Our instrument's front door is a formed ABS shell, too soft to carry its own hinges. Design the stiffener inside it, 300 a year.

Datum: the shell's lower hinge-side corner, with x across, y up and z from the rim plane towards the front. The shell is 302 x 452 mm outside and 52 mm deep, with 3 mm walls that lean in by 1.2° towards the front.

- Hinge axis parallel to y at x = 11, z = 13. Bushes of 5.5 mm outside diameter enter from above and below, and reach 5 mm into the door.
- A 4 kg magnetic catch meets the rim plane at x = 289 to 298, y = 222 to 242.
- A door-stop lug, 50 x 3 mm, stands on the rim plane at x = 65 to 115, y = 6 to 9. It is mild steel.
- The knob's M4 screw, at x = 256, y = 232, is tightened from behind.

The door weighs about 2 kg.

The catch needs steel to pull on, and the bushes need two seats in line. A shallow pan of 1 mm steel gives both, and also closes the back of the door. It is laser cut and bent on four sides.

The back lies in the rim plane, so the catch grips it directly without a separate plate. The back is flat only as far as x = 296.4, so the last 1.6 mm of the catch's 9 mm face the bend, and it pulls with less than its 4 kg. A door on an upright hinge needs far less to stay shut. The lug is welded to it just above the bottom bend. The sides stand 22 mm high, enough to hold the bush seats at z = 13.

The pan is set in 3.6 mm from the shell's outside. The leaning wall takes up 3.46 mm at the top of the sides, so 0.14 mm is left there for adhesive.

Both 5.5 mm seats are laser cut undersize and reamed after bending, each from its own side. They are 444 mm apart, too far for one pass of so thin a reamer, and a bend that is 0.3 mm out tilts the hinge axis by only 0.04°. A 12 mm hole lets a key reach the knob's screw. Zinc plating follows the welding.

CAD program (OpenSCAD, mm):

```openscad
/*
Door liner. A steel pan bonded into the door: it carries the pivot bushes and answers the magnetic catch.

x and z are the brief's; y = 0 lies 26.8 mm below the shell's lower corner.
*/

$fn = 96;
eps = 0.01;

SPLIT_X = 302;  // the door's free edge
BAND_Z = 481;
SILL_Z = 26;
DOOR_Z = [SILL_Z + 0.8, BAND_Z - 2];
DOOR_DEPTH = 52;
KNOB_AT = [256, 259];
PIVOT_AT = [11, 39];
BUSH_D = 5.5;
LINER_T = 1;
LINER_INSET = 3.6;
LINER_LEG = 20;

function grown(span, by) = [span[0] - by, span[1] + by];

function arc(radius, r, a) = [radius * sin(a), r - radius * cos(a)];

// A bend and its flat, on the sheet's edge from start to end, with the sheet on the left of that run.
// The edge lies on the face inside the bend; length is the flat beyond the bend.
module flange(start, end, length, t, r) {
    edge = end - start;
    step = 360 / $fn;
    translate([end[0], end[1], t])
        rotate([90, 0, atan2(edge[1], edge[0]) - 90])
            linear_extrude(height = norm(edge))
                polygon(concat(
                    [[-eps, 0]],
                    [for (a = [0 : step : 90]) arc(r, r, a)],
                    [[r, r + length], [r + t, r + length]],
                    [for (a = [90 : -step : 0]) arc(r + t, r, a)],
                    [[-eps, -t]]
                ));
}

x_span = grown([0, SPLIT_X], -LINER_INSET - 2 * LINER_T);
y_span = grown(DOOR_Z, -LINER_INSET - 2 * LINER_T);
left = x_span[0];
right = x_span[1];
low = y_span[0];
high = y_span[1];
rim = [
    [left + 1, low], [right - 1, low],
    [right, low + 4], [right, high - 4],
    [right - 1, high], [left + 1, high],
    [left, high - 4], [left, low + 4]
];

module liner() {
    difference() {
        union() {
            linear_extrude(height = LINER_T)
                polygon(rim);
            for (k = [0 : 2 : 6])
                flange(rim[k], rim[k + 1], LINER_LEG, t = LINER_T, r = LINER_T);
        }
        // to reach the knob's screw
        translate([KNOB_AT[0], KNOB_AT[1], -eps])
            cylinder(d = 12, h = LINER_T + 2 * eps);
        // the pivot bushes, through both end flanges
        translate([PIVOT_AT[0], DOOR_Z[0], DOOR_DEPTH - PIVOT_AT[1]])
            rotate([-90, 0, 0])
                cylinder(d = BUSH_D, h = DOOR_Z[1]);
    }
}

liner();
```
